The first segment of a robot's ring and little fingers swings on one servo and carries the next. Two of these parts, alike, close round the inner servo from both sides. Distances are in mm from the knuckle axis; the next joint is 40 away.

- Knuckle servo: its output has a 4.5 square end on each side, reaching 7.8 from the finger's middle plane. The servo's bosses reach 5.5.
- Inner servo: body 9 wide and 12 deep, from 10 to 40 along the finger, with an M2 thread in each side at 13.
- The next segment turns at the far joint with an 8.1 radius.
- Fingers stand 18 apart, and the palm leaves a 9 radius round the knuckle.
- Torque: 1 N m, 1.5 at peak; travel 0 to 90 degrees.
- 8,000 a year.

With fingers 18 mm apart, I make the segment 16 mm wide, so each half is 8 mm. The servo's bosses take 5.5 mm of that. The cheek at the knuckle starts at 5.7 mm and is 2.3 mm thick. Its square hole is 0.045 mm smaller than the shaft end, to grip without play. At 1.5 N m shared by two cheeks, the peak pressure in the hole is about 53 MPa. That is too much for plain ABS over time, so I use PA6 with 30% glass.

Moulding pays at 8,000 a year, and both halves come from one tool because the part is symmetrical front to back. A pocket 12.1 mm deep and 4.5 mm into each half locates the inner servo. One M2 screw a side holds it, with its head sunk over a 1.3 mm floor.

The knuckle end has an 8.3 mm radius, inside the palm's 9. The shell stops 8.6 mm short of the far joint, so the next segment turns freely.

CAD program (CadQuery, mm):

```python
"""One half of proximal phalanx 40. Its cheek sits on the knuckle servo's output; two halves hold the servo of the middle joint.

The knuckle axis is x, and the finger points along -z.
"""

import math
import cadquery as cq

PRESS = 0.015
CLEAR = {2: 2.4, 2.5: 2.9, 3: 3.4, 4: 4.5, 5: 5.5, 6: 6.6, 8: 9, 10: 11}  # ISO 273
COUNTERBORE = {2: 4.3, 2.5: 4.9, 3: 6.1, 4: 7.6, 5: 9.2, 6: 10.8, 8: 14, 10: 17.5}
DRAFT = math.tan(math.radians(1))

FINGER_HALF = 8
JOINT_ROOM = 9
CHEEK_X = 5.7
SERVO_BODY = (9, 12)
FINGER_SERVO = 30
SQUARE = 4.5


def belt(x, length, r, s):
    """A wire laid round two circles across x: r at the knuckle, s at the middle joint."""
    sine = (r - s) / length
    cosine = math.sqrt(1 - sine**2)
    return (
        cq.Workplane("YZ", origin=(x, 0, 0))
        .moveTo(r * cosine, -r * sine)
        .threePointArc((0, r), (-r * cosine, -r * sine))
        .lineTo(-s * cosine, -length - s * sine)
        .threePointArc((0, -length - s), (s * cosine, -length - s * sine))
        .close()
        .val()
    )


def half_shell(length, r, s, half):
    """The outer form of one of the two like halves of a phalanx."""
    inset = half * DRAFT
    body = cq.Solid.makeLoft([belt(0, length, r, s), belt(half, length, r - inset, s - inset)], True)
    return cq.Workplane(obj=body).faces(">X").edges().fillet(half - 4.5)


def room(z, wide, high, deep):
    """A drafted room about z, from its floor at x = deep out past the parting."""
    depth = deep + 1
    growth = 2 * depth * DRAFT
    return (
        cq.Workplane("YZ", origin=(deep, 0, z))
        .rect(wide, high)
        .workplane(offset=-depth)
        .rect(wide + growth, high + growth)
        .loft(ruled=True)
    )


def joint_room(z, deep=CHEEK_X, reach=JOINT_ROOM):
    """Where the walls stand back from a joint."""
    return room(z, 40, 2 * reach, deep)


def servo_pocket(length):
    return room(-length / 2, SERVO_BODY[1] + 0.1, length, SERVO_BODY[0] / 2)


length = 40
parting = 0.05

form = half_shell(length, 8.3, 8, FINGER_HALF)

square_hole = cq.Workplane("YZ").rect(SQUARE - 3 * PRESS, SQUARE - 3 * PRESS).extrude(FINGER_HALF + 2)

screw_x, screw_z = SERVO_BODY[0] / 2 + 1.3, FINGER_SERVO - 3 - length
screw_hole = cq.Workplane("YZ", origin=(0, 0, screw_z)).circle(CLEAR[2] / 2).extrude(FINGER_HALF)
counterbore = cq.Workplane("YZ", origin=(screw_x, 0, screw_z)).circle(COUNTERBORE[2] / 2).extrude(4)

below = cq.Workplane("YZ", origin=(parting, 0, 0)).rect(200, 200).extrude(-10)

result = (
    form.cut(square_hole)
    .cut(screw_hole)
    .cut(counterbore)
    .cut(joint_room(-length, 12, 8.6))
    .cut(servo_pocket(length))
    .cut(joint_room(0))
    .cut(below)
)
```
